Link between shoulder and elbow of a 6 kg welding robot. Datum: shoulder axis on the shoulder reducer's output face; x runs to the elbow, z across.

- Shoulder output, clocked at will: 140 mm across; nine M10 (radius 57 at ±10°, 39 at 0°, every 120°), 10 mm dowel at 57/30°, grease port at 39/−60°; 1,570 N m peak
- Elbow output at x 560, same plane, clocked at will: 94 mm; nine M8 (38 at ±12°, 24 at 0°), dowel 37/38°, port 26/180°; 612 N m
- Neighbours' walls: 20 mm inward of these faces; the reducers' fixed cases, 159 mm across at the shoulder and 112 mm at the elbow: 14 mm inward
- Wiring enters and leaves on the outer side, near x 128 and 432, in 46 × 12 mm bushes
- Stop: foot from (120, −33) to (123, 58), its sole 7 mm outward of the datum face; 30 mm spigot and M10 at (123, −12), second M10 at (123, 58); 26 kN
- Elbow's stop: a 24 mm sleeve at radius 122 about the elbow, reaching 10 mm outward of the datum face, swings free from 110° through 0° to −155° (0° along x, 90° along z) and strikes the arm's edges just past both ends; 11 kN
- Outside: two M5 cable clips; inside: M5 earth screw
- 6 mm gauge slots at both joints
- Harness cover, sunk in the inner face: 192 × 82 × 2 mm about (280, 53), four M4 at 176 × 40 mm
- 1,500 a year

The arm swings at the shoulder, so it is a hollow aluminium casting: A356, sand cast flat face down round a core and heat treated to T6. The wiring runs inside. The outer wall is about 9 mm, and a 160 × 62 mm window in the inner face lets hands tie the harness.

Both output seats are machined in one set-up, which keeps the two axes parallel. The inner face stands 12 mm past the seats and so clears the neighbours' walls by 8 mm and the reducers' cases by 2 mm.

Friction carries the torque. At 38 kN per M10, 38 × 0.15 × (6 × 57 + 3 × 39) = 2,600 N m, against a peak of 1,570. Counterbores of 21 mm take hardened washers, because bare screw heads would press harder on the aluminium.

A solid post is left in the core under the stop's spigot. Grease ways are drilled straight through the two bosses. The bush seats are tilted toward the joints, so the conduits leave in the direction they run.

CAD program (CadQuery, mm):

```python
"""Upper arm. The brief's datum face lies at y = -100 here, and outward is -y."""

import math
import cadquery as cq

ARM_L = 560
DRAFT = 1.2
STOCK = 2.5  # left on cast faces that are machined
LEAD_IN = 0.5
PITCH = {3: 0.5, 4: 0.7, 5: 0.8, 6: 1, 8: 1.25, 10: 1.5, 12: 1.75, 16: 2, 20: 2.5}
CLEAR = {3: 3.4, 4: 4.5, 5: 5.5, 6: 6.6, 8: 9, 10: 11, 12: 13.5, 16: 18}
MIDDLE = [(0, 0)]
HUB = "hub"  # marks a circle about its centre in an outline; other entries are rounded corners


class Datum:
    """A working face. Points on it are (x, y), (x, z) or (y, z), from whichever side it is seen."""

    def __init__(self, origin, x_dir, normal, hand=1):
        self.plane, self.hand = cq.Plane(origin, x_dir, normal), hand

    def at(self, u=0, v=0, h=0):
        return cq.Location(self.plane) * cq.Location((u, v * self.hand, h))

    def up(self, h):
        return Datum(self.plane.origin + self.plane.zDir * h, self.plane.xDir, self.plane.zDir, self.hand)

    def back(self):
        return Datum(self.plane.origin, self.plane.xDir, self.plane.zDir * -1, -self.hand)


def top(z):
    return Datum((0, 0, z), (1, 0, 0), (0, 0, 1))


def near(y):
    return Datum((0, y, 0), (1, 0, 0), (0, -1, 0))


def far(y):
    return near(y).back()


def front(x):
    return Datum((x, 0, 0), (0, 1, 0), (1, 0, 0))


def polar(r, angle, about=(0, 0)):
    return about[0] + r * math.cos(math.radians(angle)), about[1] + r * math.sin(math.radians(angle))


def grid(du, dv, about=(0, 0)):
    return [(about[0] + a * du / 2, about[1] + b * dv / 2) for a, b in ((-1, -1), (1, -1), (1, 1), (-1, 1))]


def oblong(u0, u1, v0, v1, r):
    return [(u0, v0, r), (u1, v0, r), (u1, v1, r), (u0, v1, r)]


def disc(r, about=(0, 0)):
    return [(*about, r, HUB)]


def arcs(marks, inset=0):
    """(centre, radius, heading, turn) of each arc of an anticlockwise outline; tangents join them, and hollow arcs have a negative radius."""
    hubs = [m[2] if HUB in m else 0 for m in marks]
    ways = []
    for a, b, p, q in zip(marks, marks[1:] + marks[:1], hubs, hubs[1:] + hubs[:1]):
        ways.append(math.degrees(math.atan2(b[1] - a[1], b[0] - a[0]) + math.asin((p - q) / math.dist(a[:2], b[:2]))))
    found = []
    for k, mark in enumerate(marks):
        way, turn = ways[k - 1], (ways[k] - ways[k - 1]) % 360
        if not hubs[k] and turn > 180:
            turn -= 360
        if hubs[k]:
            found.append((mark[:2], hubs[k] - inset, way, turn))
        else:
            r = max(mark[2] - inset, min(mark[2], 6)) if turn > 0 else -mark[2] - inset
            centre = polar((r + inset) / math.cos(math.radians(turn / 2)), way + turn / 2 + 90, mark[:2])
            found.append((centre, r, way, turn))
    return found


def arc_point(arc, share):
    centre, r, way, turn = arc
    return polar(r, way + turn * share - 90, centre)


def outline(datum, marks, inset=0):
    """The sketch of an outline on a face."""
    sketch = cq.Workplane(datum.plane)
    if len(marks) == 1:
        return sketch.moveTo(marks[0][0], marks[0][1] * datum.hand).circle(marks[0][2] - inset)
    bends = [[(u, v * datum.hand) for u, v in (arc_point(a, s) for s in (0, 0.5, 1))][::datum.hand] for a in arcs(marks, inset)][::datum.hand]
    sketch = sketch.moveTo(*bends[-1][2])
    for k, (start, middle, end) in enumerate(bends):
        if math.dist(bends[k - 1][2], start) > 1e-6:
            sketch = sketch.lineTo(*start)
        if math.dist(start, end) > 1e-6:
            sketch = sketch.threePointArc(middle, end)
    return sketch.close()


def boss(datum, marks, height, edge=0, draft=DRAFT, inset=0):
    """An outline drawn up from a face with draft, its top edge rounded."""
    part = outline(datum, marks, inset).extrude(height, taper=draft)
    if edge:
        part = part.faces(cq.selectors.DirectionMinMaxSelector(datum.plane.zDir)).edges().fillet(edge)
    return part


def spun(points):
    """A solid of revolution through (diameter, z) points."""
    return cq.Workplane("XZ").polyline([(d / 2, z) for d, z in points]).close().revolve(360, (0, 0, 0), (0, 1, 0))


DRILL_POINT = math.tan(math.radians(20)) / 2  # cone of a 140 degree drill, in diameters


def sunk(datum, points, wall):
    """The turned tool with this wall, at each point of the face."""
    tool = spun([(0, wall[0][1]), *wall]).solids().val()
    return [tool.moved(datum.at(*p)) for p in points]


def pocket(datum, marks, height):  # the datum is its floor
    return outline(datum, marks).extrude(height).solids().vals()


def flat(datum, marks, height):  # faced down to the datum
    return pocket(datum, marks, height)


def bore(datum, points, d, depth):  # from here on the datum is the mouth
    return sunk(datum, points, [(d, 1), (d, -depth), (0, -depth)])


def seat(datum, points, d, depth):  # fine bored to H7 up to 100 across, milled above that; with a lead-in
    return sunk(datum, points, [(d + 2 * LEAD_IN + 0.6, 0.3), (d, -LEAD_IN), (d, -depth), (0, -depth)])


def drill(datum, points, d, depth):
    return sunk(datum, points, [(d, 1), (d, -depth), (0, -depth - d * DRILL_POINT)])


def sink(datum, points, d, depth):  # a large twist drill, which leaves its 118 degree point
    return sunk(datum, points, [(d, 1), (d, -depth), (0, -depth - d * 0.3)])


def piloted(datum, points, d, depth, pilot_d, pilot_depth):
    """A hole finished to its depth in a deeper drilled hole."""
    wall = [(d, 1), (d, -depth), (pilot_d, -depth), (pilot_d, -pilot_depth), (0, -pilot_depth - pilot_d * DRILL_POINT)]
    return sunk(datum, points, wall)


def ream(datum, points, d, depth):
    return piloted(datum, points, d, depth, round(d - 0.2, 1), depth + 1)


def tap(datum, points, d, depth):
    return piloted(datum, points, d, depth, round(d - PITCH[d] + 0.01, 1), depth + 1.6 * PITCH[d])


def machine(part, cuts):
    """Takes the machined features off a piece."""
    waste = [tool for cut in cuts for tool in cut]
    return part.cut(cq.Workplane().newObject(waste))


class Cycloid:
    def __init__(self, carrier, groups, port, pin):
        self.carrier, self.groups, self.port, self.pin = carrier, groups, port, pin


REDUCER_2 = Cycloid(140, [(57, -10), (57, 10), (39, 0)], (39, -60), (57, 30))
REDUCER_3 = Cycloid(94, [(38, -12), (38, 12), (24, 0)], (26, 180), (37, 38))
CARRIER_PIN_D, CARRIER_PIN_L = 10, 30
GREASE_WAY, PORT_SEAL_D, PORT_SEAL_DEPTH = 6, 16, 1.5  # an O-ring seals each way at the carrier's face
MILLED_PLAY = 0.09


def carrier_holes(reducer, start=0, about=(0, 0)):
    return [polar(r, start + a + third, about) for third in (0, 120, 240) for r, a in reducer.groups]


def carrier_pin(reducer, start=0, about=(0, 0)):
    return polar(reducer.pin[0], start + reducer.pin[1], about)


def carrier_port(reducer, start=0, about=(0, 0)):
    return polar(reducer.port[0], start + reducer.port[1], about)


BUSH_D = 46
BUSH_L = 12
CLIP_REACH = 16
GAUGE, GAUGE_DEPTH = 6, 5


def gauge_slot(face, about, angle, r0, r1):
    return pocket(face.up(-GAUGE_DEPTH), [(*polar(r, angle, about), GAUGE / 2, HUB) for r in (r0, r1)], GAUGE_DEPTH)


ARM_FACE, ARM_SEAT = -88, -100  # the upper arm's inner face, and the carriers' seats in it
ARM_PARTING, ARM_EAVES, BOSS_Y, CREST_Y = ARM_FACE + STOCK, -116, -134, -176
ELBOW_AT = (ARM_L, 0)
ARM_SIDE = [(0, 0, 103, HUB), (170, -21, 300), (415, -19, 380), (*ELBOW_AT, 76, HUB), (255, -714, 850, HUB)]
ARM_CREST = [(0, 0, 52, HUB), (160, 24, 140), (420, 24, 160), (*ELBOW_AT, 36, HUB), (255, -1228, 1300, HUB)]
ARM_RAMPS = [[(-120, -200, 1), (182, -200, 1), (68, BOSS_Y, 90), (-120, BOSS_Y, 1)], [(374, -200, 1), (660, -200, 1), (660, BOSS_Y, 1), (498, BOSS_Y, 90)]]
ARM_PANELS = [[(68, 61, 3), (86, 28, 3), (128, 49, 3)], [(440, 51, 3), (494, 26, 3), (516, 59, 3)]]  # sunk in the ramps
ARM_WINDOW = oblong(200, 360, 22, 84, 20)
ARM_WINDOW_HOLES = grid(176, 40, (280, 53))
SHOULDER_CLOCK, ELBOW_CLOCK = 65, 5
ARM_EARTH, ARM_EARTH_Y = (280, 50), -160
ARM_CLIPS = [(152, 48), (398, 48)]
MOUTH_TILT, MOUTH_SKEW = 28, 15
ARM_STOP, STOP_SCREWS = (120, -33), [(123, -12), (123, 58)]
STOP_SOLE = ARM_FACE - 19
STOP_SPIGOT_D, STOP_SPIGOT_L = 30, 8
STOP_POCKET = [(*ARM_STOP, 11.5, HUB), *((*STOP_SCREWS[k], 17.05, HUB) for k in (0, 1, 0))]
WASHER_T = 1.6
SHOULDER_HEAD_Y, ELBOW_HEAD_Y = BOSS_Y + 13, BOSS_Y + 11
CARRIER_PINS = [carrier_pin(REDUCER_2, SHOULDER_CLOCK), carrier_pin(REDUCER_3, ELBOW_CLOCK, ELBOW_AT)]
ARM_PORTS, ARM_GREASE_Y = [carrier_port(REDUCER_2, SHOULDER_CLOCK), carrier_port(REDUCER_3, ELBOW_CLOCK, ELBOW_AT)], BOSS_Y + 3  # flush plugs behind the conduits


def arm_mouth(x, z, way):
    """The face of a bush where the conduits enter the arm, looking toward the nearer joint."""
    t, s = math.radians(MOUTH_TILT), math.radians(MOUTH_SKEW)
    return Datum((x, -141, z), (way * math.sin(s), 0, math.cos(s)), (way * math.cos(t) * math.cos(s), -math.sin(t), -math.cos(t) * math.sin(s)))


def kidney(about, angle, r0, r1, r):
    return [(*polar(r0, angle, about), r), (*polar(r1, angle - 43, about), r), (*polar(r1, angle, about), 4 * r), (*polar(r1, angle + 43, about), r)]


ARM_MOUTHS = [arm_mouth(128, 22, -1), arm_mouth(432, 26, 1)]
ARM_CUTS = [
    flat(far(ARM_FACE), oblong(-108, 641, -108, 141, 5), 4),
    seat(far(ARM_FACE), MIDDLE, REDUCER_2.carrier + MILLED_PLAY, ARM_FACE - ARM_SEAT),
    seat(far(ARM_FACE), [ELBOW_AT], REDUCER_3.carrier, ARM_FACE - ARM_SEAT),
    pocket(far(ARM_FACE - 5), oblong(183, 377, 11, 95, 20), 5),
    tap(far(ARM_FACE - 5), ARM_WINDOW_HOLES, 4, 12),
    bore(far(ARM_EARTH_Y + 3), [ARM_EARTH], 22, 3),
    tap(far(ARM_EARTH_Y), [ARM_EARTH], 5, 9),
    ream(far(ARM_SEAT), CARRIER_PINS, CARRIER_PIN_D, CARRIER_PIN_L / 2 + 1),
    bore(far(ARM_SEAT), ARM_PORTS, PORT_SEAL_D, PORT_SEAL_DEPTH),
    pocket(far(STOP_SOLE), STOP_POCKET, ARM_FACE - STOP_SOLE),
    seat(far(STOP_SOLE), STOP_SCREWS[:1], STOP_SPIGOT_D, STOP_SPIGOT_L + 0.5),
    tap(far(STOP_SOLE), STOP_SCREWS, 10, 30),
    gauge_slot(far(ARM_FACE), (0, 0), -90, 92, 108),
    gauge_slot(far(ARM_FACE), ELBOW_AT, 0, 65, 80),
    *(pocket(near(BOSS_Y + 7), kidney((0, 0), SHOULDER_CLOCK + a, 18, 80, 9), 18) for a in (0, 120, 240)),
    *(pocket(near(BOSS_Y + 7), kidney(ELBOW_AT, ELBOW_CLOCK + a, 12, 56, 7), 12) for a in (0, 120, 240)),
    bore(near(-150), [(52, 96), (104, -52), (513, 88), (472, -36)], 28, 30),
    bore(near(BOSS_Y + 7), carrier_holes(REDUCER_2, SHOULDER_CLOCK), 21, 6 + WASHER_T),
    bore(near(BOSS_Y + 7), carrier_holes(REDUCER_3, ELBOW_CLOCK, ELBOW_AT), 17, 4 + WASHER_T),
    drill(near(SHOULDER_HEAD_Y), carrier_holes(REDUCER_2, SHOULDER_CLOCK), CLEAR[10], 22),
    drill(near(ELBOW_HEAD_Y), carrier_holes(REDUCER_3, ELBOW_CLOCK, ELBOW_AT), CLEAR[8], 24),
    tap(near(CREST_Y), [(x, z - CLIP_REACH) for x, z in ARM_CLIPS], 5, 12),
    bore(near(BOSS_Y), ARM_PORTS, 15, ARM_GREASE_Y - BOSS_Y),
    tap(near(ARM_GREASE_Y), ARM_PORTS, 10, 12),
    drill(near(ARM_GREASE_Y), ARM_PORTS, GREASE_WAY, ARM_SEAT - ARM_GREASE_Y),
]
MOUTH_CUTS = [cut for mouth in ARM_MOUTHS for cut in (sink(mouth.up(50), MIDDLE, BUSH_D, 50 + BUSH_L), sink(mouth.up(-BUSH_L), MIDDLE, BUSH_D - 5, 18))]


def arm_skin():
    eaves = (ARM_PARTING - ARM_EAVES) * math.tan(math.radians(DRAFT))
    crown = cq.Solid.makeLoft([outline(near(ARM_EAVES), ARM_SIDE, eaves).val(), outline(near(CREST_Y), ARM_CREST).val()], True)
    part = cq.Workplane(obj=crown).union(boss(near(ARM_PARTING), ARM_SIDE, ARM_PARTING - ARM_EAVES))
    for ramp, panel in zip(ARM_RAMPS, ARM_PANELS):
        wedge = boss(top(-150), ramp, 300, draft=0)
        part = part.cut(wedge)
        part = part.cut(wedge.translate((0, 3, 0)).intersect(boss(far(CREST_Y), panel, 50, draft=1.5, inset=-1)))
    for at, reducer in (((0, 0), REDUCER_2), (ELBOW_AT, REDUCER_3)):
        part = part.cut(boss(near(ARM_FACE + 4), disc(reducer.carrier / 2 - STOCK, at), ARM_FACE + 4 - ARM_SEAT - STOCK, 3, 3))
    return part


def arm_room():
    sections = []
    for x, z0, z1, c0, c1 in ((146, -26, 120, 12, 62), (215, -11, 127, 27, 68), (285, -10, 127, 28, 68), (350, -10, 122, 28, 65), (414, -17, 112, 22, 58)):
        marks = [(CREST_Y + 9, c0, 8), (ARM_EAVES + 2, z0, 8), (ARM_FACE - 8, z0, 5), (ARM_FACE - 8, z1, 5), (ARM_EAVES + 2, z1, 8), (CREST_Y + 9, c1, 8)]
        sections.append(outline(front(x), marks).val())
    return (
        cq.Workplane(obj=cq.Solid.makeLoft(sections))
        .union(boss(near(ARM_FACE - 9), oblong(395, 492, -8, 72, 20), 13, 4))
        .cut(boss(near(ARM_FACE), oblong(176, 384, 4, 102, 24), 14, 3, 10))
        .cut(boss(near(ARM_FACE), disc(33, STOP_SCREWS[0]), 70))
        .cut(boss(far(CREST_Y), disc(9, ARM_EARTH), ARM_EARTH_Y + STOCK - CREST_Y, draft=3))
        .union(boss(far(ARM_FACE - 20), ARM_WINDOW, 28, draft=0))
    )


result = machine(arm_skin().cut(arm_room()), ARM_CUTS + MOUTH_CUTS)
```
